- Holds a pair of link plates parallel in a lifting arm. At one of its three places it also carries the foot of a linear actuator.
- Datum: the pin's middle.
- Plates: 12 mm thick, inner faces at ±42 mm, each with a 20 mm bored seat.
- Caps lie on the plates' outer faces, each with an 11 mm hole for an M10 screw that reaches up to 16.5 mm into the pin.
- Actuator eye: 30 mm wide, 25 mm bore, centred; it swings on the pin.
- Load: 10 kN from the eye, 12 kN at peak.
- No grease; rain and grit.
- 90 a year, all alike.

The actuator's eye sets the diameter at 25 mm, and bending confirms it. At 12 kN the moment in the middle is 6 kN × 40 mm = 240 N m. Over 1,534 mm³ that makes 157 MPa, which is modest for shaft steel.

Ground, hardened and chromed bar already has the surface that the eye needs, so only the ends are worked. They are turned down to 19.96 mm for the 20 mm seats, which leaves a shoulder at each plate, 84 mm apart. Each end is 11.5 mm long in a 12 mm plate. The cap therefore never touches the pin: it clamps the plate hard against the shoulder, and the two plates become one stiff frame.

An M10 thread 20 mm deep in each end takes the longest screw with 3.5 mm to spare. Making all three pins alike costs nothing at the two lightly loaded places and saves a second part.

The part in CadQuery (millimetres):

```python
"""Tie pin."""

import cadquery as cq

PITCH = {3: 0.5, 4: 0.7, 5: 0.8, 6: 1, 8: 1.25, 10: 1.5, 12: 1.75, 16: 2}
LEAD_IN = 0.5
INNER_X = 42
PIN_D, PIN_END_D, PIN_END_L, PIN_PLAY, PIN_THREAD = 25, 20, 11.5, 0.04, 20


def tap(end, d, depth):
    """Blind threads, their core drilled three pitches deeper."""
    core = round(d - PITCH[d] + 0.01, 1)
    bottom = end - depth - 3 * PITCH[d]
    return (
        cq.Workplane("XZ")
        .polyline([
            (0, end),
            (d / 2, end),
            (d / 2, end - depth),
            (core / 2, end - depth),
            (core / 2, bottom),
            (0, bottom - 0.3 * core),
        ])
        .close()
        .revolve(360, (0, 0), (0, 1))
    )


def shouldered(d, half, end_d, end_l, thread, depth):
    """A pin with a tapped spigot at each end."""
    end = half + end_l
    spigots = cq.Workplane("XY").circle(end_d / 2).extrude(end, both=True).edges("%CIRCLE").chamfer(LEAD_IN)
    pin = cq.Workplane("XY").circle(d / 2).extrude(half, both=True).edges("%CIRCLE").chamfer(LEAD_IN)
    hole = tap(end, thread, depth)
    return pin.union(spigots).cut(hole).cut(hole.mirror("XY"))


layer = INNER_X

result = shouldered(PIN_D, layer, PIN_END_D - PIN_PLAY, PIN_END_L, 10, PIN_THREAD)
```
